This is the tyre of a 120 g toy car that turns by running its left and right wheels against each other, so the tyres scrub sideways on every turn.

Requirements, from the wheel's axis and mid-plane:
- The axis runs 15.2 mm above the floor.
- The rim has two seats of 17.8 mm diameter, from 4.7 to 7.0 mm either side of the mid-plane. A ridge of 19.0 mm diameter lies between them.
- It goes on by hand without glue and does not creep off.
- Gears turn inboard of a plane 7.0 mm from the mid-plane. Another gear, 12.8 mm across, turns beside the tyre on a parallel axis 24 mm away.
- Each tyre carries about 0.3 N in play, and up to 35 N when a child leans on the car.
- Smooth indoor floors and tables; it should grip and leave no marks.
- 80,000 pieces a year.

With only 0.3 N on each wheel, grip has to come from a soft material. TPE gives that and can be injection moulded in volume. Whether it marks a floor is to be tested.

The tyre is 30.4 mm in diameter and 14 mm wide. Its bore is 17.4 mm, so each bead is stretched by 0.4 mm, or 2.3 %, on its 17.8 mm seat. The beads are 2.3 mm wide, like the seats, and the rim's ridge stands between them. The room inside is 24 mm across, 2.5 mm clear of the ridge all round, so the tread can give.

Twenty grooves a side, 2 mm wide and 1.3 mm deep, leave at least 1.8 mm of tread under them. They are staggered and stop at a plain centre band 2 mm wide. The mould parts on that band, and each half draws its grooves out sideways. The tyre is then stripped off its core, which the soft material allows.

The part in build123d (millimetres):

```python
"""Tyre."""

from build123d import *

TYRE_D = 30.4
WHEEL_W = 14
RIM_D = 17.8
TYRE_BEAD = 2.3
TYRE_STRETCH = 0.4
TYRE_ROOM_D = 24
TYRE_SHOULDER_D = 28.6
TYRE_CROWN_W = 10
TYRE_RING_D = 22.4  # raised ring on the side wall
TYRE_RING_H = 0.15
TYRE_GROOVES = 20
TYRE_GROOVE_W = 2
TYRE_GROOVE_H = 1.3
TYRE_NOTCH_D = 26.2
TYRE_BAND = 2

half, crown, top = WHEEL_W / 2, TYRE_CROWN_W / 2, TYRE_D / 2
bore, bead, side_wall = (RIM_D - TYRE_STRETCH) / 2, WHEEL_W / 2 - TYRE_BEAD, WHEEL_W / 2 - TYRE_RING_H
with BuildPart() as groove:
    with BuildSketch(Plane.XZ):
        Polygon((top - TYRE_GROOVE_H, TYRE_BAND / 2), (top + 1, TYRE_BAND / 2), (top + 1, half), (TYRE_NOTCH_D / 2, half), (top - TYRE_GROOVE_H - 0.1, crown), align=None)
    extrude(amount=TYRE_GROOVE_W / 2, both=True)
with BuildPart() as part:
    with BuildSketch(Plane.XZ) as section:
        Polygon((TYRE_ROOM_D / 2, 0), (top, 0), (top - 0.1, crown), (TYRE_SHOULDER_D / 2, side_wall), (TYRE_RING_D / 2, side_wall), (TYRE_RING_D / 2, half),
                (bore, half), (bore, bead), (TYRE_ROOM_D / 2, bead), align=None)
        fillet(section.vertices().sort_by_distance((TYRE_ROOM_D / 2, bead))[0], 2)
        fillet(section.vertices().sort_by_distance((top, crown))[0], 2)
        mirror(about=Plane.XZ)
    revolve(axis=Axis.Z)
    with PolarLocations(0, TYRE_GROOVES, 2):
        add(groove.part, mode=Mode.SUBTRACT)
    with PolarLocations(0, TYRE_GROOVES, 2 + 180 / TYRE_GROOVES):
        add(groove.part, rotation=(180, 0, 0), mode=Mode.SUBTRACT)

result = part.part
```
